- Outer bearing of a table adjuster on a paste printer: it carries a hand-turned 8 mm screw where that leaves a painted sheet wall.
- Datum: wall face and screw axis.
- Plain bush to be carried: 8 x 10 x 5.5 mm, with a rim 15 mm across and 1 mm thick facing the wall.
- The screw's collar, 12 mm across and 2 mm thick, runs against that rim. It must stay 0.4 mm off the paint.
- Two M4 cap screws, 13.5 mm either side of the axis, pass through the wall into a housing behind. The bush has to line up with the bore of that housing.
- Outside, a 1.6 mm washer and a knob with a 22 mm neck turn against the part.
- Outward push: 83 N at most.
- 1,800 a year.

Adding up along the axis gives the thickness: 0.4 clearance, 2 collar and 5.5 bush make 7.9, so the block is 8 thick. The bush then ends just under the outer face and the washer runs on the aluminium.

On the wall side a recess 15.5 across and 3.4 deep takes rim and collar. Behind it, the 10 mm bore holds the bush by a press fit.

The knob's neck reaches 11 mm from the axis and the screw heads start at 10. The heads are therefore sunk 4 deep. Their holes are slots 3 mm longer than wide, upright, so the block can be shifted until the bush lines up with the housing before the screws are tightened.

At 38 x 19 there is 1.5 mm of metal outside the head seats, enough for 42 N a screw. It is milled from 6061-T6 and anodised.

CAD program (build123d, mm):

```python
"""Flange."""

from build123d import *

M4 = 4
M5 = 5
M6 = 6
M8 = 8
CLEAR = {M4: 4.5, M5: 5.5, M6: 6.6, M8: 9}
HEAD_SEAT = {M4: (8, 4), M5: (10, 5.5)}  # diameter and depth for ISO 4762 heads
FLANGE_L, FLANGE_H, FLANGE_T, FLANGE_SCREWS, FLANGE_SLOT = 38, 19, 8, 27, 3
BUSH_D = 10
COLLAR_ROOM_D = 15.5
COLLAR_ROOM_L = 3.4
UP = (Align.CENTER, Align.CENTER, Align.MIN)

with BuildPart() as flange:
    Box(FLANGE_L, FLANGE_H, FLANGE_T, align=UP)
    with Locations(Plane.YX):
        CounterBoreHole(BUSH_D / 2, COLLAR_ROOM_D / 2, COLLAR_ROOM_L)
    for width, depth in (HEAD_SEAT[M4], (CLEAR[M4], FLANGE_T)):
        with BuildSketch(Plane.XY.offset(FLANGE_T)), GridLocations(FLANGE_SCREWS, 0, 2, 1):
            SlotCenterToCenter(FLANGE_SLOT, width, rotation=90)
        extrude(amount=-depth, mode=Mode.SUBTRACT)

result = flange.part
```
